- Encloses the lithium battery on the back of a small walking robot; 3,000 a year.
- Pack: lithium polymer, 90 x 34 x 28 mm, 160 g. A 2 mm foam sheet lies on each 90 x 34 face and should be squeezed by a quarter.
- A plate of PA6-GF30 with no flame rating, 106 x 39 mm and 3.7 mm thick, closes the open side. Its face toward the pack has pockets 1.7 mm deep between ribs and screw pads, which bear on about a quarter of the foam there. It has 2.2 mm holes at ±49.6 and ±16.1 mm from its centre, for 2 mm thread-forming screws 8 mm long, driven through the plate.
- Two 2.4 mm wires and one of 0.9 mm leave at one short end, beside the plate. A cable tie round them, 7 mm across, must hold a pull from outside.
- The robot falls over now and then. The enclosure must not feed a fire if a cell fails.

A lithium pack calls for a flame-retardant housing that also survives falls, so I use PC-ABS V0, injection-moulded as one deep tray with 1.6 mm walls. The plate misses this need: glass-filled nylon without a flame retardant goes on burning, and it covers one whole side of the pack. So I have asked the plate's designer for a V0 grade of that nylon, rated at the 2 mm that its pockets leave. Without it the enclosure doesn't meet the need, whatever the box is made of.

The inside is 31 mm deep: 28 mm of pack and two foams squeezed to 1.5 mm. That holds only for a flat plate. On a quarter of the area, the plate's foam gives about four times as much as the other, 0.8 mm against 0.2 mm, so neither is squeezed by a quarter. So I have also asked for the plate's 1.7 mm pockets to open on its other face, and the box is drawn for that flat plate. The outline follows the plate. With 1° of draft, the pack still has more than 0.3 mm on either side at the deep end.

Lengthwise there is room to spare, which the four screw posts use. They stand beyond the pack's ends, and their 1.7 mm holes are 7 mm deep for the 4.3 mm of screw that passes the plate. A flat wall at the floor, with ribs behind it, leaves the pack 0.3 mm of play at either end, so that it can't hit the posts. Bare ribs would be a hazard themselves: in a fall the pack's soft end would land on two edges about 1.1 mm wide and 8.5 mm long, and at 100 g its 157 N would press on them with some 8 MPa, which can dent a cell. The wall is 18 mm wide and 10 mm high, which brings that down to about 1 MPa. On two ribs alone, this load would bend the wall past what PC-ABS bears. A third rib behind its middle halves the span and keeps the stress at some 30 MPa, about half of that.

The wires leave by a notch in the rim, 6 mm wide and 5.2 mm high. They are laid in, not threaded, and the 7 mm tie can't follow them out. The edges round the back are rounded by 2.4 mm outside and by 0.8 mm inside, which keeps the 1.6 mm of wall. Sharp inner edges would leave only 1.3 mm where a fall strikes. The pack lies 1.5 mm off the floor, clear of the inner rounding.

The part in FreeCAD (millimetres):

```python
"""Battery box."""

import math

import FreeCAD as App
import Part
from FreeCAD import Vector

DRAFT = 1
PILOT_D = 1.7


def corners(x, y):
    return [(sx * x, sy * y) for sx in (1, -1) for sy in (1, -1)]


def post(points, d, z0, z1, taper):
    """Round bosses from z0 to z1, d across at z0."""
    height = abs(z1 - z0)
    end_r = d / 2 - height * math.tan(math.radians(taper))
    return [Part.makeCone(d / 2, end_r, height, Vector(x, y, z0), Vector(0, 0, z1 - z0)) for x, y in points]


def rounded_outline(length, width, radius, z):
    x, y = length / 2 - radius, width / 2 - radius
    up = Vector(0, 0, 1)
    return Part.Wire([
        Part.makeCircle(radius, Vector(x, y, z), up, 0, 90),
        Part.makeLine(Vector(x, y + radius, z), Vector(-x, y + radius, z)),
        Part.makeCircle(radius, Vector(-x, y, z), up, 90, 180),
        Part.makeLine(Vector(-x - radius, y, z), Vector(-x - radius, -y, z)),
        Part.makeCircle(radius, Vector(-x, -y, z), up, 180, 270),
        Part.makeLine(Vector(-x, -y - radius, z), Vector(x, -y - radius, z)),
        Part.makeCircle(radius, Vector(x, -y, z), up, 270, 360),
        Part.makeLine(Vector(x + radius, -y, z), Vector(x + radius, y, z)),
    ])


def rounded_block(length, width, radius, z0, z1, top_fillet):
    """A drafted block with a rounded top edge; it has its sizes at z0."""
    inset = (z1 - z0) * math.tan(math.radians(DRAFT))
    block = Part.makeLoft([
        rounded_outline(length, width, radius, z0),
        rounded_outline(length - 2 * inset, width - 2 * inset, radius - inset, z1),
    ], True, True)
    top_edges = [e for e in block.Edges if e.CenterOfMass.z > z1 - 0.01]
    return block.makeFillet(top_fillet, top_edges)


def rectangle(length, width, x, y, z):
    dx, dy = length / 2, width / 2
    return Part.makePolygon([
        Vector(x - dx, y - dy, z),
        Vector(x + dx, y - dy, z),
        Vector(x + dx, y + dy, z),
        Vector(x - dx, y + dy, z),
        Vector(x - dx, y - dy, z),
    ])


def rib(length, width, x, y, z0, z1):
    """A drafted rectangular rib; it has its sizes at z0."""
    inset = abs(z1 - z0) * math.tan(math.radians(DRAFT))
    return Part.makeLoft([
        rectangle(length, width, x, y, z0),
        rectangle(length - 2 * inset, width - 2 * inset, x, y, z1),
    ], True, True)


PELVIS_L = 106
PELVIS_H = 39
PELVIS_R = 3.4
BOX_SCREWS, BOX_DEPTH, SHELL = corners(49.6, 16.1), 32.6, 1.6
BOX_NOTCH_W, BOX_NOTCH_H = 6, 5.2  # for the battery's lead
PACK = (90, 34, 28)  # the battery

case = rounded_block(PELVIS_L, PELVIS_H, PELVIS_R, 0, BOX_DEPTH, 2.4)
room = rounded_block(PELVIS_L - 2 * SHELL, PELVIS_H - 2 * SHELL, PELVIS_R - SHELL, 0, BOX_DEPTH - SHELL, 2.4 - SHELL)
case = case.cut(room)  # the wall keeps its thickness round the edges

root = BOX_DEPTH - SHELL + 0.1  # posts, ribs and walls start just inside the floor
case = case.fuse(post(BOX_SCREWS, 5, root, 0, DRAFT * 0.6)).removeSplitter()
case = case.cut(post(BOX_SCREWS, PILOT_D, 0, 7, DRAFT * 0.6))

# three ribs at either end, behind a wall
ribs = [
    rib((PELVIS_L - PACK[0]) / 2 - 1.8, 1.3, side * (PACK[0] + PELVIS_L) / 4, y, root, root - 10.1)
    for side in (1, -1)
    for y in (-8, 0, 8)
]
# flat walls keep the pack off the ends, with 0.3 mm of play
walls = [rib(1.3, 18, side * (PACK[0] + 1.9) / 2, 0, root, root - 10.1) for side in (1, -1)]
case = case.fuse(ribs + walls).removeSplitter()

# the lead leaves here
notch_x = -PELVIS_L / 2 - 3
notch_top = BOX_NOTCH_W / 2 - BOX_NOTCH_H * math.tan(math.radians(3))
notch = Part.Face(Part.makePolygon([
    Vector(notch_x, -BOX_NOTCH_W / 2, 0),
    Vector(notch_x, BOX_NOTCH_W / 2, 0),
    Vector(notch_x, notch_top, BOX_NOTCH_H),
    Vector(notch_x, -notch_top, BOX_NOTCH_H),
    Vector(notch_x, -BOX_NOTCH_W / 2, 0),
])).extrude(Vector(6, 0, 0))
case = case.cut(notch)

result = case
Part.show(result)
```
